Base of a wall-climbing toy spider; it carries everything and closes the belly. Origin on the wall under the body's centreline: x right, y to the head, z off the wall; mm.
- Belly face at z 1.5. A film skirt sticks to it round a 23.6 × 72.4 window centred on y −17; 850 Pa suction inside.
- Two gear cases, 7.5 thick, 15 across, x ±11.6 to ±19.1, axle y −17, z 10; foot screws at (7.8, −20.8), (−7.8, −13.2), z 6.9. Tyres reach the wall.
- Leg hubs, bore 4.4, z 7.7 to 12.6, at (±7, 21), (±16, 9.5); a bridge ties the pivots above.
- Links 1.6 thick slide along y at x ±24.6, z 5.5; their plates, z 5.5 to 7.5, ride on the leg posts in slots 5.4 wide.
- Fan at (0, −45), 28 across; its frame and the board screw down at x ±19.3, z 12.4.
- Cell 6 × 20 × 31.5, upright at (0, −16.4), shielded from the front.
- Shell screws: (0, 31), (±22.3, −50.8); the shell's bosses end at z 12. The fangs screw down at (0, 46.5), z 12.8.
- Mode switch's lever, 1.5 × 2, comes through the belly at (25, −40.5) and moves 2 each way along y. Charging socket above (−25, −40.5), for a two-pole PH plug from below.
- Falls of 2 m. 100,000 a year.

So many seats in one piece call for moulding, and ABS holds their positions and takes screws.

The floor is 0.9 mm thick, stiffened by ribs 1.05 mm wide and 3 mm high. Crossed ribs tie the leg posts together and give the links a track. Each post is 4.17 mm at the top, with a shoulder under the hub and a 3.2 mm spigot for the bridge.

Each gear case drops between two cheeks with 0.05 mm of play per side. Horns rise to z 10.8, where the case is widest, so it cannot rock fore and aft.

The fan draws through a 15 mm grille inside the skirt's window. Pilot holes are blind, so the suction room has no leak; wheel slots and shell screws lie outside the skirt.

The cell's pocket ends at z 12.5, but its front runs up to 31 as the shield. Two skids stop 0.7 mm off the wall and limit rocking. The rim that closes the belly has an inside corner of R0.5, and most ribs have R0.25 at their roots, against cracking in a fall.

The part in build123d (millimetres):

```python
"""Chassis."""

import math
from build123d import *

DRAFT = 1  # degrees, on moulded walls
LEAST_DRAFT, PIN_DRAFT = 0.7, 0.6  # on ribs and long bosses; on pins and in pilot holes
PILOT = 1.35
CLEAR = 2.0
BOSS = 3.8
LEAD_IN = 0.3
WALL = 0.95  # of the spider's inner mouldings
CORNER_R, ROOT_R = 0.5, 0.25  # inside their walls' corners, and at the roots of their ribs and bosses
ABDOMEN = ([(0, -68.5), (12.5, -65.5), (23.5, -57), (31, -43), (33.5, -28), (31, -14.5), (26, -3), (20.5, 8), (12, 16.5), (0, 19.5)], -20, 59, 2.35)
HEAD_Y = 40
MOUTH_HALF = 5.3
SHELL_SCREWS, SHELL_SEAT = [(0, 31), (-22.3, -50.8), (22.3, -50.8)], 12
FANG_SCREW_Y = 46.5
FANG_TAB = (12.8, 14.2)
FRONT_PIVOT, REAR_PIVOT = (7, 21), (16, 9.5)
POST_D = 4.2
POST_SHOULDER_D = 5.2
SPIGOT_D = 3.2
HUB_FOOT = 7.7
POST_TOP = 12.8
BRIDGE_THICK = 1
BELLY, FLOOR, RIB, RIB_TOP = 1.5, 2.4, 1.05, 5.4
PAN_INSET, PAN_FRONT, NOSE_R = 1, -6.8, 11.8  # the pan closes the abdomen from below
BREAST = [(20.5, PAN_FRONT - 1), (20.5, 27.5), (10, 35)]
AXLE_Y, AXLE_Z, DRIVE_X, FAN_Y = -17, 10, 14, -45  # both wheels on one line, under the middle of the suction and close to the centre of mass
SEAT_PLAY, SEAT_HORN, WHEEL_SLOT = 0.05, (3, 10.8), 7.3  # a drive's seat: play, width and top of the horns at its widest; half the length of a wheel's slot
INLET_D, GRILLE_BAR = 15, 1.0
WELL_D = 3.9  # room for a screw head
SKIDS, SKID_GAP = [(0, 38), (0, -64)], 0.7  # more than the suction draws the belly down: only one touches at a time, so the tyres keep the load
LINK_X = 24.6
LINK_THICK = 1.6
LINK_BAR_TOP = 8.3
SLIDE_PLAY = 0.2
GUIDE_Y = -29
GUIDE_LENGTH = 2.5
SKIRT_CREASE = (14, 38.4)
SKIRT_TAPE = 2.2
SKIRT_PIP_R = 1
AXLE_STEP = 6.4
CASE_WALL = 0.9
GEAR_ROOM = (-1.5, 4.2)
AXLE_ROOM_R = 6.6
CASE_INNER, CASE_OUTER, CASE_R = GEAR_ROOM[0] - CASE_WALL, GEAR_ROOM[1] + CASE_WALL, AXLE_ROOM_R + CASE_WALL
FOOT_X = -3.8
FOOT_Z = -6.2
FOOT_UNDER = -3.1
WHEEL_SPAN = (AXLE_STEP, 9.4)
TYRE_SPAN = (6.6, 8.6)
EAR_X = 19.3
EAR_SEAT = 12.4
CELL_SIZE, CELL_Y, CELL_PLAY = (6, 20, 31.5), -16.4, 0.2  # pouch cell 602030, on end
CELL_POCKET_TOP = 12.5
CELL_GUARD, CELL_GUARD_TOP = 6.5, 31  # the pocket's front runs up past the pouch, and shields it from the legs' openings
BOARD_SCREWS = [(-EAR_X, FAN_Y), (EAR_X, FAN_Y)]  # they hold the fan frame too
MODE_SWITCH = (25, -40.5)
SOCKET = (-25, -40.5)
HEADERS = {"XH": (2.5, 2.45, 5.75, 7, 1.0), "PH": (2, 1.95, 4.5, 6, 0.8), "ZH": (1.5, 1.5, 3.5, 4.5, 0.7)}  # keyed, top entry: pitch, end past the last pin, width, height, hole
SWITCH_STEP = 2
SWITCH_LEVER = (2, 1.5)


def both_sides(half):
    """A closed outline from its right half."""
    return half + [(-x, y) for x, y in reversed(half) if abs(x) > 1e-6]


def outline(points, radius=0):
    with BuildSketch() as sketch:
        Polygon(*points, align=None)
        if radius:
            fillet(sketch.vertices(), radius)
    return sketch.sketch.face()


def box_outline(x0, x1, y0, y1, radius=0):
    return outline([(x0, y0), (x1, y0), (x1, y1), (x0, y1)], radius)


def prism(face, z0, z1, draft=0):
    """The face, drawn at z0, run up or down to z1; with draft it narrows toward z1."""
    solid = Solid.extrude(Pos(0, 0, z0) * face, (0, 0, z1 - z0))
    if draft:
        sides = [f for f in solid.faces() if f.bounding_box().size.Z > abs(z1 - z0) / 2]
        solid = solid.draft(sides, Plane((0, 0, z0), z_dir=(0, 0, z1 - z0)), draft)
    return solid


def block(x0, x1, y0, y1, z0, z1, draft=0, radius=0):
    return prism(box_outline(*sorted((x0, x1)), *sorted((y0, y1)), radius), z0, z1, draft)


def peg(x, y, d, z0, z1, draft=0):
    """A round boss, pin or hole from z0 to z1, d across at z1 and wider by its draft at z0."""
    plane, high = Plane((x, y, z0), x_dir=(1, 0, 0), z_dir=(0, 0, z1 - z0)), abs(z1 - z0)
    return Solid.make_cone(d / 2 + high * math.tan(math.radians(draft)), d / 2, high, plane) if draft else Solid.make_cylinder(d / 2, high, plane)


def bore(x, y, d, mouth, floor, draft=0):
    """A blind hole with a lead-in at its mouth; with draft it narrows from there."""
    hole = peg(x, y, d - 2 * abs(floor - mouth) * math.tan(math.radians(draft)), mouth, floor, draft)
    return hole.fuse(peg(x, y, d - 0.1 * bool(draft), mouth, mouth + math.copysign(LEAD_IN, floor - mouth), 40))


def pocket(x0, x1, y0, y1, mouth, floor, draft=0, radius=0):
    """A square hole with a lead-in at its mouth; with draft it narrows from there."""
    flare = block(x0 - LEAD_IN, x1 + LEAD_IN, y0 - LEAD_IN, y1 + LEAD_IN, mouth, mouth + math.copysign(1.5 * LEAD_IN, floor - mouth), 45, radius and radius + LEAD_IN)
    return block(x0, x1, y0, y1, mouth, floor, draft, radius).fuse(flare)


def rounded_end(solid, end, radius):
    """The solid with the edges of its lowest (0) or highest (-1) face rounded; as a hollow, it leaves round inside corners."""
    return solid.fillet(radius, solid.faces().sort_by(Axis.Z)[end].edges())


def roots(part, z):
    """The edges along which walls, ribs and bosses rise from a floor at that height."""
    floors = [face for face in part.faces().filter_by(Plane.XY) if abs(face.center().Z - z) < 1e-4]
    rising = {edge for face in part.faces() if max(corner.Z for corner in face.vertices()) > z + 0.1 for edge in face.edges()}
    return [edge for face in floors for edge in face.edges() if edge in rising]


def turned(points):
    """An outline in radius and z, revolved about z."""
    return Solid.revolve(Face(Wire.make_polygon([(r, 0, z) for r, z in points])), 360, Axis.Z)


def with_mirror(*solids):
    return [*solids, *(s.mirror(Plane.YZ) for s in solids)]


def header_size(series, poles):
    pitch, end, wide, high, _ = HEADERS[series]
    return pitch * (poles - 1) + 2 * end, wide, high


def post_places():
    return [(side * x, y) for x, y in (FRONT_PIVOT, REAR_PIVOT) for side in (-1, 1)]


def half_turn(solid):
    """The same feature for the other drive, turned half round the middle of the axles."""
    return [solid, solid.rotate(Axis((0, AXLE_Y, 0), (0, 0, 1)), 180)]


def abdomen_plan(inset, z):
    """The outline of the abdomen, so much further in, at that height."""
    plan = Edge.make_spline([Vector(x, y, z) for x, y in both_sides(ABDOMEN[0])], periodic=True)
    places = [(plan.position_at(k / 28), plan.tangent_at(k / 28)) for k in range(28)]
    return Wire([Edge.make_spline([p + Vector(-t.Y, t.X) * inset for p, t in places[14:] + places[:14]], periodic=True)])


def skirt_window():
    """Half sizes of the opening in the skirt."""
    return SKIRT_CREASE[0] - SKIRT_TAPE, SKIRT_CREASE[1] - SKIRT_TAPE


foot, lean = (DRIVE_X + FOOT_Z, AXLE_Y + FOOT_X), (RIB_TOP - BELLY) * math.tan(math.radians(DRAFT))
seat_x0, seat_x1, seat_y = DRIVE_X + CASE_INNER - SEAT_PLAY, DRIVE_X + CASE_OUTER + SEAT_PLAY, CASE_R + SEAT_PLAY
cell_x, cell_y = CELL_SIZE[0] / 2 + CELL_PLAY, CELL_SIZE[1] / 2 + CELL_PLAY
guide_x0, guide_x1 = LINK_X - (LINK_THICK + SLIDE_PLAY) / 2, LINK_X + (LINK_THICK + SLIDE_PLAY) / 2
(front_x, front_y), (rear_x, rear_y) = FRONT_PIVOT, REAR_PIVOT
rib = lambda x0, x1, y0, y1, top=RIB_TOP: block(x0, x1, y0, y1, FLOOR, top, LEAST_DRAFT)
half = RIB / 2
pan = Solid.make_loft([abdomen_plan(PAN_INSET, BELLY), abdomen_plan(PAN_INSET + lean, RIB_TOP)], ruled=True) & block(-40, 40, -80, PAN_FRONT, BELLY, RIB_TOP + 1, LEAST_DRAFT)
inside = Solid.make_loft([abdomen_plan(PAN_INSET + RIB + 2 * lean, FLOOR), abdomen_plan(PAN_INSET + RIB + lean, RIB_TOP)], ruled=True)
inside = rounded_end((inside & block(-40, 40, -80, PAN_FRONT - RIB, RIB_TOP + 1, FLOOR, LEAST_DRAFT)).solid(), 0, CORNER_R)
with BuildPart() as chassis:
    add(pan & block(-40, 40, -80, 0, BELLY, FLOOR))
    add(prism(outline(both_sides(BREAST), 0.8), BELLY, FLOOR))
    add(with_mirror(rib(seat_x1, seat_x1 + RIB, AXLE_Y + seat_y + half, PAN_FRONT + 0.1)))
    # seats of the two drives: cheeks on both faces of the case, and a horn at each side of it where it is widest
    seat = rib(seat_x0 - RIB, seat_x1 + RIB, AXLE_Y - seat_y - RIB, AXLE_Y + seat_y + RIB) - pocket(seat_x0, seat_x1, AXLE_Y - seat_y, AXLE_Y + seat_y, RIB_TOP, FLOOR, LEAST_DRAFT)
    horns = [rib(DRIVE_X - SEAT_HORN[0] / 2, DRIVE_X + SEAT_HORN[0] / 2, AXLE_Y + side * (seat_y - 0.1), AXLE_Y + side * (seat_y + RIB + 0.1), SEAT_HORN[1]) for side in (-1, 1)]
    for feature in (seat, *horns, peg(*foot, BOSS, FLOOR, AXLE_Z + FOOT_UNDER, DRAFT)):
        add(half_turn(feature))
    # pocket of the cell, and its guard
    for top, rear in ((CELL_POCKET_TOP, -cell_y - 2), (CELL_GUARD_TOP, cell_y - CELL_GUARD)):
        wall = WALL + 0.15 + (top - FLOOR) * math.tan(math.radians(0.5))
        walls = block(-cell_x - wall, cell_x + wall, -cell_y - wall, cell_y + wall, FLOOR, top, 0.5, 1)
        walls -= pocket(-cell_x - 0.15, cell_x + 0.15, -cell_y - 0.15, cell_y + 0.15, top, FLOOR, 0.5, CORNER_R + 0.2)
        add(Pos(0, CELL_Y) * (walls & block(-10, 10, rear, 20, FLOOR, top + 1, DRAFT)))
    # guides of the links' tails; posts of the legs, on crossed ribs on which the links slide
    add(with_mirror(*(rib(x, x + way * (RIB + 0.25), GUIDE_Y - GUIDE_LENGTH / 2, GUIDE_Y + GUIDE_LENGTH / 2, LINK_BAR_TOP) for x, way in ((guide_x0 + 0.04, -1), (guide_x1 - 0.04, 1))),
                    rib(guide_x0 - half, guide_x1 + half, GUIDE_Y - half, GUIDE_Y + half)))
    add(with_mirror(rib(rear_x - half, rear_x + half, AXLE_Y + seat_y + half, front_y + 4), rib(front_x - half, front_x + half, rear_y, front_y + 6)))
    add([rib(-rear_x, rear_x, y - half, y + half) for y in (rear_y, front_y)])
    for x, y in post_places():
        add([peg(x, y, POST_SHOULDER_D - 0.05, FLOOR, HUB_FOOT - 0.1, LEAST_DRAFT), peg(x, y, POST_D - 0.03, FLOOR, POST_TOP, PIN_DRAFT), peg(x, y, SPIGOT_D, POST_TOP, POST_TOP + BRIDGE_THICK - 0.1)])
    add([peg(x, y, BOSS, FLOOR, EAR_SEAT, PIN_DRAFT) for x, y in BOARD_SCREWS])
    # nose, and the chin that stands on its edge
    chin = peg(0, HEAD_Y, 2 * NOSE_R - 0.2, BELLY, 11.4, DRAFT) - rounded_end(peg(0, HEAD_Y, 2 * NOSE_R - 2.4, 11.4, FLOOR, DRAFT), 0, CORNER_R)
    add(chin & block(-15, 15, 20, 60, BELLY, FLOOR))
    add(peg(0, FANG_SCREW_Y, BOSS, FLOOR, FANG_TAB[0], DRAFT))
    add([peg(x, y, WELL_D + 2 * WALL, FLOOR, SHELL_SEAT, DRAFT) for x, y in SHELL_SCREWS])
    fillet(roots(chassis.part, FLOOR), ROOT_R)
    add([chin & block(-15, 15, HEAD_Y - 2, 60, FLOOR, 8), chin & block(-MOUTH_HALF, MOUTH_HALF, HEAD_Y, 60, 8, 11.4, DRAFT)])
    add(pan - inside - block(-seat_x1 - half, seat_x1 + half, PAN_FRONT - 2, PAN_FRONT + 1, FLOOR, RIB_TOP))  # upstand, open in front of the drives
    with BuildSketch(Plane.XY.offset(BELLY)):  # inlet grille, and the slots of the wheels and of the switch's lever
        with Locations((0, FAN_Y)):
            Circle(INLET_D / 2)
            Circle(INLET_D / 4 + GRILLE_BAR, mode=Mode.SUBTRACT)
            Circle(INLET_D / 4)
            Rectangle(INLET_D + 1, GRILLE_BAR, rotation=45, mode=Mode.SUBTRACT)
            Rectangle(INLET_D + 1, GRILLE_BAR, rotation=-45, mode=Mode.SUBTRACT)
        with Locations(*[(side * (DRIVE_X + (TYRE_SPAN[0] + WHEEL_SPAN[1]) / 2), AXLE_Y) for side in (-1, 1)]):
            Rectangle(WHEEL_SPAN[1] - TYRE_SPAN[0] + 0.6, 2 * WHEEL_SLOT)
        with Locations(MODE_SWITCH):
            RectangleRounded(SWITCH_LEVER[1] + 1, SWITCH_LEVER[0] + 2 * SWITCH_STEP + 1, 0.5)
    extrude(amount=FLOOR + ROOT_R - BELLY, mode=Mode.SUBTRACT)
    # collar that leads the charging plug to its socket
    (x, y), (long, wide, _) = SOCKET, header_size("PH", 2)
    add(rib(x - wide / 2 - 0.2 - RIB, x + wide / 2 + 0.2 + RIB, y - long / 2 - 0.2 - RIB, y + long / 2 + 0.2 + RIB))
    add(pocket(x - wide / 2 - 0.2, x + wide / 2 + 0.2, y - long / 2 - 0.2, y + long / 2 + 0.2, BELLY, RIB_TOP, PIN_DRAFT), mode=Mode.SUBTRACT)
    for x, y in SKIDS:
        add(Pos(x, y) * turned([(0, SKID_GAP), (0.6, SKID_GAP), (1.1, SKID_GAP + 0.3), (1.5, BELLY), (0, BELLY)]))
    with Locations((0, AXLE_Y, BELLY)):  # a pip in each corner of the skirt's window locates it
        with GridLocations(*(2 * (half - SKIRT_PIP_R) for half in skirt_window()), 2, 2):
            Cone(SKIRT_PIP_R - 0.4, SKIRT_PIP_R - 0.1, 0.5, align=(Align.CENTER, Align.CENTER, Align.MAX))
    add([peg(x, y, WELL_D, BELLY, SHELL_SEAT - 1.2, LEAST_DRAFT) for x, y in SHELL_SCREWS], mode=Mode.SUBTRACT)
    add([peg(x, y, CLEAR, BELLY, SHELL_SEAT) for x, y in SHELL_SCREWS], mode=Mode.SUBTRACT)
    pilots = [*half_turn(bore(*foot, PILOT, AXLE_Z + FOOT_UNDER, FLOOR, PIN_DRAFT)), *(bore(x, y, PILOT, EAR_SEAT, EAR_SEAT - 7, PIN_DRAFT) for x, y in BOARD_SCREWS),
              *(bore(x, y, PILOT, POST_TOP + BRIDGE_THICK - 0.1, POST_TOP - 6, PIN_DRAFT) for x, y in post_places()), bore(0, FANG_SCREW_Y, PILOT, FANG_TAB[0], FANG_TAB[0] - 9, PIN_DRAFT)]
    add(pilots, mode=Mode.SUBTRACT)  # all blind, so the suction room has no leak

result = chassis.part
```
